- Turns the pull of one digit into the push of a rod, on a sensor glove.
- Datum: the pivot. x points ahead, y up, with the part level.
- Pivot: a brass journal of 4.92 mm, with 3.4 mm between collar and washer.
- Rod: a ball on an M2 screw at (0, 14.5).
- Drop link: a ball on an M2 screw at (22, 0). Two M1.6 screw tips flank it, 5.3 mm ahead and behind and 2 mm below, the pair turned 10° nose up about the ball.
- A deck lies 11 mm below the pivot and ends 10 mm ahead of it. The part itself must stop on the deck, at 24° nose up and 36° nose down.
- Load: 40 N at the drop link, either way, against those stops.
- The same part serves all five digits: 7,500 a year.

The part is a flat lever with accurate holes, so it is laser-cut from 3 mm acrylic, then reamed and drilled in one jig. The sheet leaves 0.4 mm of end play on the journal, and the 5 mm bore 0.08 mm on diameter.

The outline carries both stops. Nose up, a tail with a flat sole lands 8.5 mm behind the pivot. It takes 40 x 20.1 / 8.5 = 95 N on 2 x 3 mm, or 16 MPa; a pointed tail would dent the deck. Nose down, a flat throat 3 mm below the pivot's level meets the deck's edge.

The nose has a 7 mm radius, drawn out by 0.7 mm each way, so that at least 1 mm of wall stands round the 1.7 mm holes for the flanking screws. The body between nose and pivot is about 17 mm deep, and 40 N bends it with under 5 MPa. A short slot, 2.9 mm wide, lies above the bore.

The part in FreeCAD (millimetres):

```python
"""Bell crank."""

import math
import FreeCAD as App
import Part
from FreeCAD import Vector

LEVER_T = 3  # the sheet's thickness
M2_CLEAR = 2.2
STRETCHED, BENT = -24, 36  # the crank's stops on the deck
PIVOT_H = 11  # above the deck
BRACKET_L = 20
NOSE_ARM, TOP_ARM = 22, 14.5
NOSE_R, TOP_R, BROW_R = 7, 3, 85
NOSE_SPREAD = 0.7  # the nose's two arcs stand apart, for the walls round the limit screws
TAIL_BACK, TAIL_SOLE, TAIL_R = 8.5, 2, 0.8
HEEL, KEEL, THROAT_X = (-6.8, -8), (0.8, -7), 10.5
CRANK_BORE = 5
CRANK_SLOT_W, CRANK_SLOT = 2.9, (5.7, 8)
LIMIT_X, LIMIT_Y = 5.3, 2  # the two bare screws that flank a drop link, from its ball
LIMIT_CLEAR = 1.7
NOSE_SKEW = 10  # the nose's pair is turned forward, so that a digit's pull doesn't bring the link up against the front one


def polar(radius, angle, centre=(0, 0)):
    return centre[0] + radius * math.cos(math.radians(angle)), centre[1] + radius * math.sin(math.radians(angle))


def bearing(a, b):
    return math.degrees(math.atan2(b[1] - a[1], b[0] - a[0]))


def crossing(a, ra, b, rb):
    """The point ra from a and rb from b, left of the line from a to b."""
    d = math.dist(a, b)
    return polar(ra, bearing(a, b) + math.degrees(math.acos((ra * ra + d * d - rb * rb) / (2 * ra * d))), a)


def on_crank(ahead, above, bend):
    """A point beside the pivot, in the coordinates of a crank that is bent so far."""
    return polar(math.hypot(ahead, above), bearing((0, 0), (ahead, above)) + bend)


def wrap(circles):
    """A line that runs round circles (x, y, radius; left turns positive): its straights."""
    straights = []
    for (*a, ra), (*b, rb) in zip(circles, circles[1:]):
        heading = bearing(a, b) - math.degrees(math.asin((rb - ra) / math.dist(a, b)))
        straights.append((polar(ra, heading - 90, a), polar(rb, heading - 90, b)))
    return straights


def limit_holes(way=-1):
    return [(x, way * LIMIT_Y) for x in (-LIMIT_X, LIMIT_X)]


def nose_holes():
    return [polar(math.hypot(*at), bearing((0, 0), at) + NOSE_SKEW, (NOSE_ARM, 0)) for at in limit_holes()]


def drill(shape, points, diameter, depth):
    return shape.cut([Part.makeCylinder(diameter / 2, depth, Vector(*p)) for p in points])


def lines(*points):
    return Part.makePolygon([Vector(*p) for p in points]).Edges


def arc(start, middle, end):
    return Part.Arc(Vector(*start), Vector(*middle), Vector(*end)).toShape()


def radius_arc(start, end, radius):
    """The short arc from start to end that bulges to the right."""
    half = math.dist(start, end) / 2
    sagitta = radius - math.sqrt(radius ** 2 - half ** 2)
    chord_middle = ((start[0] + end[0]) / 2, (start[1] + end[1]) / 2)
    return arc(start, polar(sagitta, bearing(start, end) - 90, chord_middle), end)


def bell_crank_blank():
    top, nose, jaw = (0, TOP_ARM), (NOSE_ARM + NOSE_SPREAD, 0), (NOSE_ARM - NOSE_SPREAD, 0)
    brow = crossing(nose, BROW_R - NOSE_R, top, BROW_R - TOP_R)
    brow_top, brow_nose = (polar(BROW_R, bearing(brow, c), brow) for c in (top, nose))
    tail = on_crank(-TAIL_BACK - TAIL_SOLE / 2, TAIL_R - PIVOT_H, STRETCHED)
    sole = on_crank(-TAIL_BACK + TAIL_SOLE / 2, -PIVOT_H, STRETCHED)  # lands on the deck when the digit is raised beyond straight
    (back, tail_top), (tail_foot, _) = wrap([(*top, TOP_R), (*tail, TAIL_R), (*sole, 0)])
    throat = on_crank(BRACKET_L / 2, -PIVOT_H, BENT)[1]  # lands on the deck's front edge at full bend
    chin = (jaw[0] - math.sqrt(NOSE_R ** 2 - throat ** 2), throat)
    outline = Part.Wire([
        *lines(back, tail_top),
        radius_arc(tail_top, tail_foot, TAIL_R),
        *lines(tail_foot, sole, HEEL, KEEL, (THROAT_X, throat), chin),
        radius_arc(chin, (jaw[0], -NOSE_R), NOSE_R),
        *lines((jaw[0], -NOSE_R), (nose[0], -NOSE_R)),
        arc((nose[0], -NOSE_R), polar(NOSE_R, 0, nose), brow_nose),
        radius_arc(brow_nose, brow_top, BROW_R),
        arc(brow_top, (0, TOP_ARM + TOP_R), back),
    ])
    r, (low, high) = CRANK_SLOT_W / 2, CRANK_SLOT
    slot = Part.Wire([
        *lines((r, low), (r, high)),
        arc((r, high), (0, high + r), (-r, high)),
        *lines((-r, high), (-r, low)),
        arc((-r, low), (0, low - r), (r, low)),
    ])
    thickness = Vector(0, 0, LEVER_T)
    return Part.Face(outline).extrude(thickness).cut(Part.Face(slot).extrude(thickness))


crank = bell_crank_blank()
crank = drill(crank, [(0, 0)], CRANK_BORE, LEVER_T)
crank = drill(crank, [(0, TOP_ARM), (NOSE_ARM, 0)], M2_CLEAR, LEVER_T)
crank = drill(crank, nose_holes(), LIMIT_CLEAR, LEVER_T)

result = crank
Part.show(result)
```
